Two springs in a switch drive are compressed by a cage that a crank lifts from below. Two of these parts, one on each side, join the crank's pins to the cage.

Heights are from the pin's axis, in mm.

- Pin: 9.9 diameter, one for each part. The crank's outer faces are 50 apart.
- Cage floor: a steel plate 51 wide and 8 thick, underside at 82, between the two parts.
- Spring seat: a steel ring, bore 48.2 and outside 65, concentric with the floor, underside at 100.9. It needs support from below.
- Load: 2,050 N on the ring and 2,020 N on the floor, both downward, shared by the two parts.
- The cage tilts up to 1.4° about the pins during the 51 lift.
- Room: a hub on the crank's shaft comes within 23 behind the pin's axis.
- Both pins must line up once the cage is complete.
- Quantity: 2,400 a year. Indoor air, occasional condensation.

Each strap is a short strut: (2,050 + 2,020) / 2 = 2,035 N pushes it down onto its pin. A flat strip of S355 does that, laser cut 24 x 4 mm and welded to floor and ring.

Its top end stands directly under the spring ring, so the opening load goes straight down and not through a weld. The section fits wholly within the ring: its inner face is 25.5 mm from the middle, outside the 24.1 mm bore radius, and its outer corners lie at 31.8 mm, inside 32.5 mm.

Stress is low, 2,035 / (24 x 4) = 21 MPa in the strip and 51 MPa where the pin bears. The inner face also clears the crank by 0.5 mm.

The 10 mm pin hole has 7 mm of metal beside and below it, with the lower corners rounded to 10 mm. It is finished after welding, because heat would pull two ready-made holes out of line. Zinc plating follows.

The part in FreeCAD (millimetres):

```python
"""Cage strap."""

import math
import FreeCAD as App
import Part
from FreeCAD import Vector

X = Vector(1, 0, 0)


def polar(radius, angle, centre=(0, 0)):
    """(y, z) at a radius and an angle about a shaft."""
    return centre[0] - radius * math.cos(math.radians(angle)), centre[1] + radius * math.sin(math.radians(angle))


def plus(a, b):
    return a[0] + b[0], a[1] + b[1]


MAIN = (-64, 333)
LEVER_SWING = 57
LEVER_OPEN = -LEVER_SWING / 2
CRANK_PIN = polar(50, LEVER_OPEN)
STRAP_T = 4
OPENING_FITTED = 160
SPRING_SEAT_T = 4
BRIDGE_Z = 574
CAGE = plus(MAIN, CRANK_PIN)
OPENING_SEAT_Z = BRIDGE_Z - OPENING_FITTED - SPRING_SEAT_T


def bore(shape, d, *centres):
    """Holes right through, parallel to the shafts."""
    return shape.cut([Part.makeCylinder(d / 2, 1200, Vector(-600, *centre), X) for centre in centres])


top = OPENING_SEAT_Z - CAGE[1]
strap = Part.makeBox(STRAP_T, 24, top + 12, Vector(-STRAP_T / 2, -12, -12))
bottom_corners = [
    e for e in strap.Edges
    if abs(e.CenterOfMass.z + 12) < 1e-6 and abs(abs(e.CenterOfMass.y) - 12) < 1e-6
]
strap = strap.makeFillet(10, bottom_corners)
strap = bore(strap, 10, (0, 0))

result = strap
Part.show(result)
```
